A robot arm has to put a suction nozzle back into its holster by camera, and you are designing the guide inside that holster. The nozzle is a stainless tube, 63 mm across, with a slightly tapered tip. The holster is an aluminium tube, 70 mm in bore with a 3 mm wall. Its mouth is the datum. Two M6 set screws, opposite each other and 25 mm below the mouth, come through its wall to hold your part. A bought rubber lip, 63 × 71 × 5 mm, should grip the nozzle, so that about 100 N pulls it out. Let the arm miss by at least 25 mm to any side. The tube's straight length below the mouth is about 130 mm. Sand and sea water get everywhere. Two a year.

Funnel, bore and lip seat share one axis, so this is a turned part. Acetal slides wet, doesn't corrode, and keeps the stainless nozzle off the aluminium tube.

The funnel opens to 120 mm, which allows a miss of (120 - 63) / 2 = 28.5 mm. Its wall stands 30° to the axis, steep enough to lead the tip inward.

The bore is 65 mm, 1 mm clear all round, so that sand doesn't jam it. Only the lip grips, in a groove 71 mm across and 5 mm wide just above the mouth, where the collar is 82 mm across and has wall to spare.

Below the mouth, a sleeve 69.3 mm across reaches 100 mm into the tube and keeps the nozzle straight. Its wall is only 2.15 mm, too thin for threads, so two plain 6.2 mm holes take the set screws as pegs.

CAD program (CadQuery, mm):

```python
"""Holster liner."""

from math import radians, tan
import cadquery as cq

POST_D = 76
HOLSTER_WALL, LINER_L, LINER_BORE, LINER_NECK, FUNNEL_D, FUNNEL_FLARE, LINER_PEG = 3, 100, 65, 16, 120, 30, 25
NOZZLE_D = 63


def spin(profile):
    """Revolves corners (r, z) about z."""
    return cq.Workplane("XZ").polyline(profile).close().revolve(360, (0, 0), (0, 1))


def across(d, points):
    """Holes along y, at (x, z)."""
    return cq.Workplane("XZ").pushPoints(points).circle(d / 2).extrude(200, both=True)


LIP_SEAT, FUNNEL_H = (5, 10), (FUNNEL_D - LINER_BORE) / 2 / tan(radians(FUNNEL_FLARE))
LINER_R = POST_D / 2 - HOLSTER_WALL - 0.35
LINER_PROFILE = [(LINER_BORE / 2, -LINER_L), (LINER_R - 1, -LINER_L), (LINER_R, 2 - LINER_L), (LINER_R, 0), (POST_D / 2 + 3, 0), (POST_D / 2 + 3, LINER_NECK), (FUNNEL_D / 2 + 4, LINER_NECK + FUNNEL_H - 4), (FUNNEL_D / 2 + 4, LINER_NECK + FUNNEL_H),
                 (FUNNEL_D / 2, LINER_NECK + FUNNEL_H), (LINER_BORE / 2, LINER_NECK), (LINER_BORE / 2, LIP_SEAT[1]), (NOZZLE_D / 2 + 4, LIP_SEAT[1]), (NOZZLE_D / 2 + 4, LIP_SEAT[0]), (LINER_BORE / 2, LIP_SEAT[0])]

part = spin(LINER_PROFILE)
part = part.cut(across(6.2, [(0, -LINER_PEG)]))  # two set screws in the tube stand in it as pegs

result = part
```
